The rear half of the casing round a powered prosthetic elbow. It keeps sleeves and fingers off the housing and its leads.

- Datum: elbow axis z, x forward, y toward the upper arm. A front half meets this one at x = 0.
- Housing: a barrel, 54 mm in diameter and 56 long, with a neck from x -20.5 to 21.5, z ±15, up to y 28.5. The corners between neck and barrel have a 6.5 mm radius.
- Above the neck a 54 mm round spigot stands on the line x = 0.5. A 70 mm clamp band round it turns as it is screwed down, with its lower face then at y 31.5.
- Forearm side plates swing past at z ±28.5; the forearm shell's edge swings at radius 30.3.
- Leads run up the housing within x ±4.5, at z below 0.
- One M3 thread, 6 mm deep, in the neck's rear flank at y 25.2, z -5.
- Light knocks only. 25 a year.

Moving parts on three sides leave room for a skin and little else. Sintered PA12 gives that double-curved skin without a mould.

The inside is bored 54.4 mm to sit on the barrel. The outside radius grows from 28.3 mm at one end to 29.3 at the other, which makes a wall of 1.1 to 2.1 mm and keeps at least 1 mm from the forearm shell. The ends stop at z ±27.9, 0.6 mm short of the side plates. A gap of 0.3 mm would be too little: the cover can shift 0.2 mm on the neck and sintering scatters each end by about 0.15, so at worst it would rub by 0.05 mm. The 0.6 mm leaves 0.25 mm at worst. The front half's designer is asked to end that half at z ±27.9 too, so that the two meet flush.

Toward the upper arm each section runs from the barrel into a curve 0.2 to 0.5 mm inside the band's edge, so there is no ledge to catch a sleeve. The top stops 0.6 mm below the band, which must be free to turn.

A pocket fits over the neck, and a 9 mm slot, shared with the front half, clears the leads. One M3 screw holds the cover. Its head sits in a 6.2 mm counterbore with 4 mm of nylon beneath.

The part in CadQuery (millimetres):

```python
"""Rear cover."""

import math
import cadquery as cq

ELBOW_DROP, ELBOW_BACK = 36, 0.5  # how far the elbow axis lies below and behind the middle of the clamp band
BAND_D = 70
BAND_W = 9
TABLE_Z = (-7.5, -0.7, 4)
TABLE_NECK = 54
BARREL_D = 54
SADDLE_X = (ELBOW_BACK - 21, ELBOW_BACK + 21)
SADDLE_HALF = 15
LEAD_SLOT = 9
COVER_R, COVER_HALF, COVER_SCREW = 29.3, 27.9, (25.2, -5)
COVER_INNER_R = 28.3  # the covers' barrel is slimmer toward the body
CLEAR = {2: 2.4, 2.5: 2.9, 3: 3.4, 4: 4.5, 5: 5.5}


def polar(radius, angle, about=(0, 0)):
    return about[0] + radius * math.cos(math.radians(angle)), about[1] + radius * math.sin(math.radians(angle))


def block(xs, ys, zs):
    """A box between limits."""
    return cq.Workplane(origin=(xs[0], ys[0], zs[0])).box(xs[1] - xs[0], ys[1] - ys[0], zs[1] - zs[0], centered=False)


def both(size):
    return -size / 2, size / 2


def belt(circles, z):
    """The wire at height z that a band wraps round circles (x, y, radius), given anticlockwise."""
    ways = [
        math.degrees(math.atan2(b[1] - a[1], b[0] - a[0]) - math.acos((a[2] - b[2]) / math.dist(a[:2], b[:2])))
        for a, b in zip(circles, circles[1:] + circles[:1])
    ]
    band = cq.Workplane("XY", origin=(0, 0, z)).moveTo(*polar(circles[0][2], ways[-1], circles[0]))
    for c, following, come, go in zip(circles, circles[1:] + circles[:1], ways[-1:] + ways[:-1], ways):
        middle = come + (go - come) % 360 / 2
        band = band.threePointArc(polar(c[2], middle, c), polar(c[2], go, c)).lineTo(*polar(following[2], go, following))
    return band.close().val()


SADDLE_TOP = ELBOW_DROP + TABLE_Z[0]
SADDLE_ROOTS = [(x, math.sqrt(BARREL_D**2 / 4 - x * x)) for x in SADDLE_X]

top = ELBOW_DROP - BAND_W / 2 - 0.6  # the band has room to be screwed down

sections = []
for k in range(9):  # each section runs from the band's circle, without a crease, into the barrel
    z = COVER_HALF * (k / 4 - 1)
    chord = math.sqrt((BAND_D / 2 - 0.6) ** 2 - z * z)
    barrel_r = COVER_INNER_R + (COVER_R - COVER_INNER_R) * k / 8
    sections.append(belt([(0, 0, barrel_r), (ELBOW_BACK + chord, top + 1, 0.3), (ELBOW_BACK - chord, top + 1, 0.3)], z))

cover = cq.Workplane(obj=cq.Solid.makeLoft(sections)).intersect(block((-50, -0.1), (-40, top), (-40, 40)))

# barrel and saddle
saddle_z = both(2 * SADDLE_HALF + 0.4)
cover = (
    cover.cut(cq.Workplane("XY").circle((BARREL_D + 0.4) / 2).extrude(30, both=True))
    .cut(block(SADDLE_X, (0, 40), saddle_z))
    .cut(cq.Workplane("XY").pushPoints(SADDLE_ROOTS).circle(5 / 2).extrude(saddle_z[1], both=True))
    .cut(cq.Workplane("ZX", origin=(ELBOW_BACK, SADDLE_TOP - 0.2, 0)).circle((TABLE_NECK + 0.5) / 2).extrude(5.2))
    .cut(block(both(LEAD_SLOT), (0, 40), (-30, 0)))
)

# screw, with room for its head
screw_x = SADDLE_X[0]
head_x = screw_x - 4
cover = (
    cover.cut(cq.Workplane("YZ", origin=(screw_x, *COVER_SCREW)).circle(CLEAR[3] / 2).extrude(-20))
    .cut(cq.Workplane("YZ", origin=(head_x, *COVER_SCREW)).circle(6.2 / 2).extrude(-16))
    .cut(
        block(
            (ELBOW_BACK - (TABLE_NECK / 2 + 0.5), head_x),
            (COVER_SCREW[0], 40),
            [COVER_SCREW[1] + z for z in both(4.6)],
        )
    )
)

result = cover
```
